Three wires, two of 4 mm and one of 3 mm, come up through the middle of a robot joint and twist by up to a full turn each way as the joint moves. They need a fixed point 15 mm above the drive board, so that the twist never pulls at their plugs. The plugs enter the board at a radius of about 48 mm and must stay within reach.

Six M4 threaded posts stand on a 130 mm circle, 60° apart, and further posts for the housing's lid screw on above them. The housing is 160 mm wide inside at its narrowest, and the lip of its lid, which reaches down past the tops of the six posts, leaves 155 mm. Cable ties are 2.5 mm wide. A robot has three such joints, one of them with thinner wires, so 900 are needed a year.

A full disc would hide the plugs, so the part is a spider: a 62 mm ring with six arms, 10 mm wide, running out to the posts. The plugs are reached between two arms. Each arm ends in a 4.5 mm hole that is clamped between a lower and an upper post, so no screws are added.

It is laser-cut from 1.5 mm 5052-H32 sheet and needs no folding. Deburring matters, since wires lie against it; tumbling does that for the whole edge. Fillets of 5 mm join the arms to the ring.

The wires are tied under the ring. Two 3.2 mm holes, 15 mm apart, let a tie pass round all three, which lie 11 mm wide side by side. There is such a pair between every two arms, so the rack can go on in any of its six positions. The ring has a 30 mm hole in its middle.

The part in FreeCAD (millimetres):

```python
"""Wire rack. z = 0 is its underside, 15 mm above the drive board."""

import FreeCAD as App
import Part
from FreeCAD import Vector
from math import sqrt

CLEARANCE = {2.5: 2.9, 3: 3.4, 4: 4.5, 5: 5.5, 6: 6.6, 8: 9, 10: 11, 12: 13.5}


class LARGE:
    post_r, posts, post_thread = 65, 6, 4


class RACK:
    t, hole, ring, arm = 1.5, 30, 62, 10
    tie_hole, tie_span, tie_r = 3.2, 15, 22


r = LARGE
Z = Vector(0, 0, 1)


def polar(p, angle):
    """The point p, turned about the z axis."""
    return App.Rotation(Z, angle).multVec(p)


def hole(p, d):
    return Part.makeCylinder(d / 2, RACK.t + 2, Vector(p.x, p.y, -1))


# One arm along +x: its lower root fillet, from the ring to the arm's side
ring_r = RACK.ring / 2
half = RACK.arm / 2
fillet_r = RACK.arm / 2
reach = ring_r + fillet_r
centre = Vector(sqrt(reach**2 - (half + fillet_r)**2), -half - fillet_r, 0)
on_ring = centre * (ring_r / reach)
on_arm = centre + Vector(0, fillet_r, 0)
middle = centre + (Vector(0, 1, 0) - centre * (1 / reach)).normalize() * fillet_r


def across(p):
    """The same point on the arm's other side."""
    return Vector(p.x, -p.y, 0)


step = 360 / r.posts
arm_angles = [(i + 0.5) * step for i in range(r.posts)]
tip = Vector(r.post_r, -half, 0)
edges = []
for a in arm_angles:
    edges += [
        Part.Arc(polar(on_ring, a), polar(middle, a), polar(on_arm, a)).toShape(),
        Part.LineSegment(polar(on_arm, a), polar(tip, a)).toShape(),
        Part.Arc(polar(tip, a), polar(Vector(r.post_r + half, 0, 0), a), polar(across(tip), a)).toShape(),
        Part.LineSegment(polar(across(tip), a), polar(across(on_arm), a)).toShape(),
        Part.Arc(polar(across(on_arm), a), polar(across(middle), a), polar(across(on_ring), a)).toShape(),
        Part.Arc(polar(across(on_ring), a), polar(Vector(ring_r, 0, 0), a + step / 2), polar(on_ring, a + step)).toShape(),
    ]
spider = Part.Face(Part.Wire(edges))
rack = spider.extrude(Vector(0, 0, RACK.t))

holes = [hole(Vector(0, 0, 0), RACK.hole)]
for a in arm_angles:
    holes.append(hole(polar(Vector(r.post_r, 0, 0), a), CLEARANCE[r.post_thread]))
for i in range(r.posts):
    for y in (-RACK.tie_span / 2, RACK.tie_span / 2):
        holes.append(hole(polar(Vector(RACK.tie_r, y, 0), i * step), RACK.tie_hole))
rack = rack.cut(holes)

result = rack
Part.show(result)
```
